- What a gloved hand lifts a 4 kg centrifuge rotor by. It also houses the release button.
- Datum: rotor axis; z 0 on the hub's top face.
- Hub: 20 mm register, 3 mm deep; M4 threads at radius 16.5, every 90°. Screws are M4 × 16, head 7 × 4 mm, 3 mm key, and need 6 mm of thread.
- Button: 22 mm across, travels 12 mm down; its skirt must land at z 20. Its top stands at z 57 at rest.
- Spring: 14 mm across, stands on z 20 round the pin.
- Release pin: 3.9 mm stem; its 9 mm body comes from below and must stop at z 14.
- Fingers 20 mm thick go underneath, with the thumb on the button. Pull up to 150 N at the rim.
- Washed and steamed at 121 °C; water must not stay inside.
- 3,000 a year.

A spool shape answers the grip: a 54 mm disc over a 25 mm neck and a 48 mm foot. Between foot and disc there are 29.5 mm, with 14.5 mm of overhang for the fingertips. It is nearly all round, so I turn it from 303, which cuts well and needs no hardening at these loads.

The well is 22.2 mm wide and ends in a floor from z 20 down to z 14. That one floor seats the spring, stops the button's skirt, guides the stem in a 4 mm hole and stops the pin's body.

The screws sit close to the neck, under the disc. Four seats milled from the side at z 10 let them in sideways and leave 6 mm for the thread. Holes of 4.5 mm through the disc pass the key.

Four 2 mm drains cut just into the well's floor, so spinning throws the water out. The spigot has 0.03 mm of play in the hub.

The part in CadQuery (millimetres):

```python
"""Handle."""

import cadquery as cq

REGISTER_D = 20
PASSAGE_D = 9.4
SCREW_CLEAR = 4.5
HANDLE_SCREW_R = 16.5
FIT = 0.03  # play of the handle's spigot
HANDLE_H, DISC_D, DISC_T, DISC_BLEND = 42, 54, 3, 4
NECK_D, FOOT_D, FOOT_H, FOOT_BLEND = 25, 48, 9.5, 10.5
SCREW_SEAT_Z, SCREW_SEAT_W, SCREW_SEAT_BACK, SCREW_SEAT_R = 10, 10, 12.8, 1.6
WELL_D, FLOOR_Z, FLOOR_T, GUIDE_D, SPIGOT_H = 22.2, 20, 6, 4, 2.5
DRAIN_D, DRAIN_Z, DRAIN_END = 2, 20.8, 9  # four holes at the well's floor, which spin it dry
CHAMFER = 0.5

neck, foot, disc, spigot = NECK_D / 2, FOOT_D / 2, DISC_D / 2, (REGISTER_D - FIT) / 2
disc_z = HANDLE_H - DISC_T
handle = (
    cq.Workplane("XZ")
    .moveTo(0, -SPIGOT_H)
    .lineTo(spigot - CHAMFER, -SPIGOT_H)
    .lineTo(spigot, -SPIGOT_H + CHAMFER)
    .lineTo(spigot, 0)
    .lineTo(foot - CHAMFER, 0)
    .lineTo(foot, CHAMFER)
    .lineTo(foot, FOOT_H - CHAMFER)
    .lineTo(foot - CHAMFER, FOOT_H)
    .lineTo(neck + FOOT_BLEND, FOOT_H)
    .tangentArcPoint((neck, FOOT_H + FOOT_BLEND), relative=False)
    .lineTo(neck, disc_z - DISC_BLEND)
    .tangentArcPoint((neck + DISC_BLEND, disc_z), relative=False)
    .lineTo(disc - CHAMFER, disc_z)
    .lineTo(disc, disc_z + CHAMFER)
    .lineTo(disc, HANDLE_H - CHAMFER)
    .lineTo(disc - CHAMFER, HANDLE_H)
    .lineTo(0, HANDLE_H)
    .close()
    .revolve(360, (0, 0, 0), (0, 1, 0))
)
handle = (
    handle.faces(">Z").workplane(origin=(0, 0, HANDLE_H))
    .cboreHole(GUIDE_D, WELL_D, HANDLE_H - FLOOR_Z)
)
handle = (
    handle.faces("<Z").workplane(origin=(0, 0, -SPIGOT_H))
    .hole(PASSAGE_D, SPIGOT_H + FLOOR_Z - FLOOR_T)
)

# Seats for the screw heads; the key reaches them through the holes in the disc
seat = (
    cq.Workplane("YZ", origin=(SCREW_SEAT_BACK, 0, (SCREW_SEAT_Z + FLOOR_Z) / 2))
    .rect(SCREW_SEAT_W, FLOOR_Z - SCREW_SEAT_Z)
    .extrude(foot)
    .edges("|X").fillet(SCREW_SEAT_R)
)
drain = cq.Workplane("YZ", origin=(DRAIN_END, 0, DRAIN_Z)).circle(DRAIN_D / 2).extrude(neck)
for k in range(4):
    angle = 45 + 90 * k
    handle = handle.cut(seat.rotate((0, 0, 0), (0, 0, 1), angle))
    handle = handle.cut(drain.rotate((0, 0, 0), (0, 0, 1), angle))

handle = (
    handle.faces(">Z").workplane(origin=(0, 0, HANDLE_H))
    .polarArray(HANDLE_SCREW_R, 45, 360, 4)
    .hole(SCREW_CLEAR)
)

result = handle
```
